We need the tie that holds the tail of a small walking robot's keel to its two rear uprights. Take x across the robot, y forward and z toward the belly.

The uprights stand at x = ±12.3, y = -19. Each carries a tinned tee whose socket, 1.15 mm in bore, points inward at z = 20.55. The tie may enter to 0.55 mm from the upright's centre. The keel is a copper-faced strip 9 mm wide. Its belly face is at z = 20.0 and its tail edge at y = -15.8.

A servo horn works beneath the middle, within x = ±2.5 and from y = -16.1 backward. Leave it uncovered on the belly side. Allow 2.5 N at mid-span for a knock; the robot with its load weighs about 0.5 N. Use is dry and dusty. Ten a year.

The sockets lie 3.2 mm behind the keel's edge, and the horn fills the middle between them, so a straight bar neither reaches the keel nor leaves the horn open. I bend one 1 mm wire. It runs straight in from each socket to x = ±5, leans forward, and crosses the keel at y = -15.3. There its rear side is flush with the tail edge and 0.3 mm clear of the horn. All four bends have the same 1.2 mm radius.

The wire's centre stays at z = 20.55 throughout, which leaves a 0.05 mm solder gap over the keel. It is a flat form that needs no twist.

For strength, 2.5 N over 24.6 mm gives 2.5 × 24.6 / 4 = 15 N mm, or about 157 MPa in a 1 mm wire. Soft copper would bend at that. C45 steel holds, and copper plating lets it take solder as easily as copper does.

The part in build123d (millimetres):

```python
"""Cross member."""

from math import radians, tan
from build123d import *

FRAME_WIRE = 1.0
SOLDER_GAP = 0.05  # from the wire to the keel's face, and from its ends to the uprights
BOARD_T = 0.8
FRAME_X = 12.3
REAR_POST_Y = -19
FRAME_BEND = 1.2
KNOT_STOP = FRAME_WIRE / 2 + SOLDER_GAP  # where the tie ends in its tee, from the upright's centre
KEEL_Z = 19.2
CROSS_CORNERS = [(5, REAR_POST_Y), (4, -15.3)]  # the cross member is cranked round the stride servo's horn
CROSS_Z = KEEL_Z + BOARD_T + FRAME_WIRE / 2 + SOLDER_GAP


def cornered(start, corners, end):
    """A centre line from start to end, rounded at each corner: (point, radius)."""
    points = [Vector(start), *(Vector(point) for point, _ in corners), Vector(end)]
    with BuildLine() as path:
        here = points[0]
        for before, corner, after, (_, radius) in zip(points, points[1:], points[2:], corners):
            way_in, way_out = (corner - before).normalized(), (after - corner).normalized()
            back = radius * tan(radians(way_in.get_angle(way_out) / 2))
            Line(here, corner - way_in * back)
            here = corner + way_out * back
            TangentArc(corner - way_in * back, here, tangent=way_in)
        Line(here, points[-1])
    return path.edges()


def both_sides(corners):
    """Corners on the left, followed by their mirror images on the right."""
    return corners + [((-x, y, z), radius) for (x, y, z), radius in corners[::-1]]


def cross_member_path():
    """It leans forward from the rear posts to the keel's tail."""
    corners = [((x, y, CROSS_Z), FRAME_BEND) for x, y in CROSS_CORNERS]
    return cornered((FRAME_X - KNOT_STOP, REAR_POST_Y, CROSS_Z), both_sides(corners), (KNOT_STOP - FRAME_X, REAR_POST_Y, CROSS_Z))


edges = cross_member_path()
d = FRAME_WIRE

path = Wire(edges)
with BuildPart() as form:
    with BuildSketch(Plane(edges[0] @ 0, z_dir=edges[0] % 0)):
        Circle(d / 2)
    sweep(path=path)

result = form.part
```
